- Anchors the closed end of an air bellows to the fingertip end of a cloth strip, in a training glove.
- Datum: on the strip's surface, under the middle of the bellows' last plain neck; x points to the fingertip.
- The neck is 9 mm across and 5.4 mm long, with its axis 10.5 mm above the strip. Beyond it comes a bead 12 mm across, from x = 3.2 to 5.4 mm.
- A separate arched cover, 5.6 mm long and centred on the datum, closes over the neck. Its legs are 15.2 mm apart, and its hooks catch 3.55 mm below the axis, 14.2 mm apart.
- The strip ends in a 14 mm radius about the datum. A seam runs 1.5 mm inside its edge and must stay clear.
- The bellows pushes toward the fingertip with up to 12 N and pulls back with 6.6 N.
- A finger lies directly under the strip.
- 300,000 a year.

At 300,000 a year this is an injection moulding. PP is tough and takes the cover's snap.

The neck lies in an open saddle of 8.9 mm bore, with a lug on each side for the hooks. Behind it a groove 2.8 mm long and 12.4 mm across takes the bead, which cannot pull back through the saddle.

A nose 2.2 mm thick and 17.4 mm wide stops the push. Taken as a plate standing free above the groove's floor, it sees 12 x 6.2 = 74 N mm, under 6 MPa. Its front edges are rounded by 2 mm, all but the lower one, which lies within the sole.

Nothing hard may press on the finger, so the part is sewn on through a sole with four 1.2 mm holes. The sole reaches forward to x = 8 mm as a toe, and its lower edge is rounded by 0.5 mm all round. The push tips the part with 12 x 10.5 = 126 N mm, and over the 9.3 mm from the toe's round to the rear holes that is 13.5 N, shared by two tacks. Corners of 3 mm radius keep the sole 0.5 mm inside the seam.

The sole is 1 mm thick under the foot and 2 mm beside it, for the tacks. Each rear one pulls with 6.8 N, 3.7 mm outside the foot: 25 N mm on some 5 mm of a 1 mm sole would be 30 MPa, close to PP's yield, and the load comes and goes with each stroke. At 2 mm it is about 8 MPa. The tacks' thread must reach 1 mm higher for this, which is asked of the tacks' designer.

The toe bears down on the finger with the same 13.5 N, through the cloth alone. The pull back tips the part the other way with 6.6 x 10.5 = 69 N mm. Over the 5.1 mm from the front holes to the round of the sole's rear edge that is some 14 N on the finger. Square edges would dig in at both ends, hence the round.

The part in CadQuery (millimetres):

```python
"""Tip cap. The last seat, with a nose; the bellows' bead lies between the two."""

import math
import cadquery as cq

RIB_DRAFT = 0.5
NECK_D = 9
BEAD_D, GROOVE_W, GROOVE_PLAY = 12, 2.8, 0.2  # the shut end is a bead, which lies in a groove of the tip cap
AXIS_H = 10.5
COLLAR_W, COLLAR_BORE, COVER_D, WAIST_LOW, WAIST_HIGH = 5.6, NECK_D - 0.1, 17.4, 8, 5.4  # a seat widens between these depths under the axis
FOOT_W, FOOT_WALL, FOOT_SILL = 10, 1.8, 0.5
LUG_W = 15.1
LUG_DEPTH = 3.4
HOOK = 0.5
TIP_L, TIP_R = 10.6, 2
SOLE_T, SOLE_SIDE_T = 1, 2  # under the foot, and beside it, where the tacks bend the sole
SOLE_R, SOLE_EDGE_R, TOE = 3, 0.5, 0.2  # its corners, its lower edge on the finger, and its reach past the nose
SOLE_W = 21
SOLE_L = 7.6
TACK_D = 1.2
TACKS = [(x, y) for x in (-1.8, 1.8) for y in (-8.7, 8.7)]


def mirrored(right):
    """A closed outline from its right half."""
    return [*right, *((-y, z) for y, z in right[::-1])]


def drawn(outline, back, front, parting=0, draft=RIB_DRAFT):
    """A closed outline (y, z), drafted along x from the mould's parting to both ends. A hollow's draft is negative."""
    block = cq.Workplane("YZ")
    for end in {back, front} - {parting}:
        inset = abs(end - parting) * math.tan(math.radians(draft))
        drafted = outline.offset2D(-inset, "intersection")[0]
        loft = cq.Solid.makeLoft([outline.translate((parting, 0, 0)), drafted.translate((end, 0, 0))])
        block = block.union(cq.Workplane(obj=loft))
    return block


def sole(width, back, front, tacks, parting=0):
    """The sole under a mount, with the holes that it is sewn through. The slide that cores them also forms its outline and its round lower edge."""
    step = (FOOT_W - FOOT_WALL) / 2  # the sole thickens within the foot's walls, clear of the hollow
    section = (  # only its top shapes the sole
        cq.Workplane("YZ")
        .polyline(mirrored([(width, -SOLE_T), (width, SOLE_SIDE_T), (step, SOLE_SIDE_T), (step, SOLE_T)]))
        .close()
        .val()
    )
    holes = cq.Workplane("XY").pushPoints(tacks).circle(TACK_D / 2).extrude(2 * SOLE_SIDE_T)
    return (
        cq.Workplane("XY")
        .center((back + front) / 2, 0)
        .rect(front - back, width)
        .extrude(2 * SOLE_SIDE_T)
        .edges("|Z")
        .fillet(SOLE_R)
        .faces("<Z")
        .edges()
        .fillet(SOLE_EDGE_R)
        .intersect(drawn(section, back - 1, front + 1, parting))
        .cut(holes)
    )


def bead_groove():
    """In the tip cap, beyond its seat."""
    return cq.Workplane("YZ", origin=(COLLAR_W / 2, 0, AXIS_H)).circle(BEAD_D / 2 + GROOVE_PLAY).extrude(GROOVE_W)


def lug_side(height):
    """A saddle's right side as (y, z), from under its lug up to the bellows' axis."""
    return [(LUG_W / 2 - HOOK, height - LUG_DEPTH), (LUG_W / 2, height - LUG_DEPTH), (LUG_W / 2, height)]


def seat(back, front, parting):
    """A saddle for the bellows' neck, with a lug on each side, on a hollow foot."""
    bore = COLLAR_BORE / 2
    right = [(FOOT_W / 2, SOLE_T / 2), (FOOT_W / 2, AXIS_H - WAIST_LOW), (LUG_W / 2 - HOOK, AXIS_H - WAIST_HIGH), *lug_side(AXIS_H), (bore, AXIS_H)]
    saddle = (
        cq.Workplane("YZ")
        .polyline(mirrored(right[::-1]))
        .threePointArc((0, AXIS_H - bore), (bore, AXIS_H))
        .close()
        .val()
    )
    sill = SOLE_T + FOOT_SILL
    height = AXIS_H - BEAD_D / 2 - FOOT_WALL - sill
    hollow = cq.Workplane("YZ", origin=(0, 0, sill + height / 2)).rect(FOOT_W - 2 * FOOT_WALL, height).val()
    hollow = hollow.fillet2D(FOOT_SILL, hollow.Vertices())
    return drawn(saddle, back, front, parting).cut(drawn(hollow, back, front, parting, -RIB_DRAFT))


half, r, back, front = COLLAR_W / 2, COVER_D / 2, COLLAR_W / 2 + GROOVE_W, TIP_L - COLLAR_W / 2
nose = (
    cq.Workplane("YZ")
    .polyline([(-r, AXIS_H), (-r, SOLE_T / 2), (r, SOLE_T / 2), (r, AXIS_H)])  # its lower edge lies within the sole
    .threePointArc((0, AXIS_H + r), (-r, AXIS_H))
    .close()
    .val()
)
cap = (
    drawn(nose, back, front, back)
    .faces(">X")
    .edges("not <Z")
    .fillet(TIP_R)
    .union(seat(-half, back, back))
    .union(sole(SOLE_W, -SOLE_L / 2, front + TOE, TACKS, back))
    .cut(bead_groove())
)

result = cap
```
